A hat-shaped aluminium wheel turns this pinion, which drives a larger wheel and has to support both itself and the hat. Measure up from the lower support's top face, in mm.

1. Lower support: a moulded plastic hole, 1.53 diameter, 1.9 deep.
2. Upper support: a brass bush with its face at z 4.5 and a 1.5 bore from z 4.8 to 5.9, with free room to z 6.35.
3. The hat's top, 1.2 thick, sits at z 0.05 to 1.25 and is to be fixed to the pinion.
4. Driven wheel: 36 teeth, module 0.3, 25°, shifted −0.5, tip 11.1, 6.75 away, z 1.75 to 4.35. Ratio 4:1.
5. At stall it carries 0.060 N·m; the upper support takes about 35 N, the lower about 13 N.
6. It turns at up to 900 rpm in grease.

50,000 are needed a year.

Nine teeth of module 0.3 have a root circle of only 2.25 mm, so a bore for a pin would leave a thin wall under 44 N of tooth force. The pinion is solid instead, and turns on a journal at each end.

It is 42CrMo4 bar, heat-treated as bought, so nothing warps after cutting. Both journals and the blank are turned in one holding, then the teeth are hobbed; the journals are smaller than the roots, so the hob runs over them.

The journals are 1.47 mm across and 1.7 mm long. That gives 0.03 mm of clearance in the brass and 0.06 mm in the plastic. At the upper shoulder, 35 N × 0.95 mm / 0.312 mm³ is about 107 MPa. The lowest 1.2 mm of teeth is reduced to 3.0 mm and presses into the hat. Above it, 3.15 mm of full teeth, 3.51 mm across, cover the driven wheel. The toothed body is 4.35 mm long in a 4.5 mm gap.

The model, in CadQuery:

```python
"""Second pinion. Its z = 0 is the lower shoulder, at z 0.05 in the brief; the heights among the constants are measured from the servo's floor."""

import math
import cadquery as cq

STAGES = [(0.3, 7, 40, 0.8), (0.3, 9, 36, 1.0), (0.3, 9, 36, 2.6), (0.4, 14, 31, 3.0)]
PRESSURE_ANGLES = [25, 20, 25, 25]
SHIFT = 0.5
TOPPINGS = [0.15, 0.1, 0.15, 0.15]
FACES = [stage[3] for stage in STAGES]
PINION_D = [m * (pinion + 2 + 2 * SHIFT - 2 * topping) for (m, pinion, _, _), topping in zip(STAGES, TOPPINGS)]
JOURNAL_D = 1.47
JOURNAL_L = 1.7
JOURNAL_EDGE = 0.15
BUSH_FLANGE_T = 0.2
DECK_BUSH_Z = 16.5
END_PLAY, GEAR_GAP, TOOTH_EDGE = 0.05, 0.45, 0.1
WHEEL_Z = [DECK_BUSH_Z + BUSH_FLANGE_T + END_PLAY]  # undersides of the four wheels
WHEEL_Z.append(WHEEL_Z[0] + FACES[0] + GEAR_GAP)
THIRD_Z = WHEEL_Z[1] + FACES[1] + GEAR_GAP
GEAR_TOP = THIRD_Z + FACES[3]
WHEEL_Z += [GEAR_TOP + GEAR_GAP + END_PLAY, THIRD_Z]
TRAIN_TOP = WHEEL_Z[2] + FACES[2] + TOOTH_EDGE  # the pinions' ends take the thrust, clear of the third wheel
HAT_T = 1.2
HAT_Z = GEAR_TOP - HAT_T
PINIONS = {
    1: (THIRD_Z - END_PLAY - WHEEL_Z[0], 3.0, FACES[0]),
    2: (TRAIN_TOP - END_PLAY - HAT_Z, 3.0, HAT_T),
    3: (TRAIN_TOP - THIRD_Z, 5.8, FACES[2] + TOOTH_EDGE),
}


def polar(r, angle):
    return (r * math.cos(angle), r * math.sin(angle))


def flank(stage, teeth, shift, tip_d, thinning=0.0, relief=0.0):
    """One involute flank from root to tip, as (radius, angle from the tooth's middle). With a relief, it starts that many modules above the root."""
    module, alpha = STAGES[stage][0], math.radians(PRESSURE_ANGLES[stage])
    base, root = module * teeth / 2 * math.cos(alpha), module * (teeth / 2 - 1.25 + shift + relief)
    half = (math.pi / 2 + 2 * shift * math.tan(alpha) - thinning / module) / teeth + math.tan(alpha) - alpha
    start = max(base, root)
    points = []
    for r in (start, start + 0.4 * (tip_d / 2 - start), tip_d / 2):
        roll = math.acos(base / r)
        points.append((r, half - math.tan(roll) + roll))
    return [(root, half)] + points if root < base else points


def toothed(teeth, side):
    """The outline of a gear with the given flank, a tooth on +x."""
    pitch = 2 * math.pi / teeth
    gear = cq.Workplane("XY").moveTo(*polar(side[0][0], -side[0][1]))
    for k in range(teeth):
        at = k * pitch
        rising, falling = ([polar(r, at + way * a) for r, a in side] for way in (-1, 1))
        if len(side) > 3:
            gear = gear.lineTo(*rising[1])
        gear = (
            gear.threePointArc(rising[-2], rising[-1])
            .threePointArc(polar(side[-1][0], at), falling[-1])
            .threePointArc(falling[-2], falling[-3])
        )
        if len(side) > 3:
            gear = gear.lineTo(*falling[0])
        gear = gear.threePointArc(polar(side[0][0], at + pitch / 2), polar(side[0][0], at + pitch - side[0][1]))
    return gear.close()


def turned(profile):
    """A round piece from its half section (radius, height), revolved about z."""
    return cq.Workplane("XZ").polyline(profile).close().revolve(360, (0, 0), (0, 1))


def pinion_profile(gear):
    """The blank of a gear's pinion, from the spigot's end at z = 0 to the free end."""
    length, spigot_d, spigot_l = PINIONS[gear]
    r, e = PINION_D[gear] / 2, TOOTH_EDGE
    return [(spigot_d / 2 - e, 0), (spigot_d / 2, e), (spigot_d / 2, spigot_l), (r, spigot_l), (r, length - e), (r - e, length)]


def pinion(stage, section):
    teeth = STAGES[stage][1]
    gear = toothed(teeth, flank(stage, teeth, SHIFT, PINION_D[stage] + 0.01))
    return turned(section).intersect(gear.extrude(max(z for _, z in section), both=True))


def second_pinion_profile():
    """The solid blank, with a journal at each end."""
    r, e, length = JOURNAL_D / 2, JOURNAL_EDGE, PINIONS[2][0]
    return [(r - e, -JOURNAL_L), (r, e - JOURNAL_L), (r, 0), *pinion_profile(2), (r, length), (r, length + JOURNAL_L - e), (r - e, length + JOURNAL_L)]


profile = second_pinion_profile()

result = pinion(2, [(0, profile[0][1]), *profile, (0, profile[-1][1])])
```
